- Holds back the spray in front of a robot's roller brush, without scratching the solar glass.
- Heights are above the glass, x from the middle.
- It hangs on the hood's front wall, behind a clamping strip 886 mm long that covers heights 106 to 132.
- M4 screws pass at height 122, x ±100, ±260 and ±420.
- A water bar sits on the wall from height 134.5 up.
- When the brush is set deeper, the wall comes down by up to 24 mm. The robot also crosses 10 mm steps.
- Sun, frost, water and grit.
- Needed: 200 a year.

The lower edge must give way: with the wall 24 mm down, anything that hangs to 10 mm above the glass would be pushed 14 mm into it. So the skirt is a plain strip of EPDM, which bends back on the glass and stands sun and water.

It is 886 mm long and runs from height 10 to 132. At the normal setting it clears the glass by 10 mm, the height of a step. Below the clamping strip 96 mm hang free, which lets 2 mm rubber fold easily.

The top ends level with the strip, 2.5 mm under the water bar. Six 4.5 mm holes take the screws. It is cut flat from sheet by laser, as a mould or a die wouldn't pay for 200 simple strips.

The model, in build123d:

```python
"""Skirt."""

from build123d import *

CLEAR = {3: 3.4, 4: 4.5, 5: 5.5, 6: 6.6, 10: 10.5}
SKIRT_L = 886
SKIRT_T = 2
SKIRT_BOTTOM = 10
SKIRT_TOP = 132
SKIRT_SCREW_X, SKIRT_SCREW_Z = (-420, -260, -100, 100, 260, 420), 122
CUT = Mode.SUBTRACT
length = SKIRT_L
low = SKIRT_BOTTOM
high = SKIRT_TOP
t = SKIRT_T
holes = SKIRT_SCREW_X
z = SKIRT_SCREW_Z
d = CLEAR[4]

with BuildPart() as part:
    with BuildSketch(Plane.XZ):
        with Locations((0, (low + high) / 2)):
            RectangleRounded(length, high - low, 1)
        with Locations(*[(x, z) for x in holes]):
            Circle(d / 2, mode=CUT)
    extrude(amount=t)

result = part.part
```
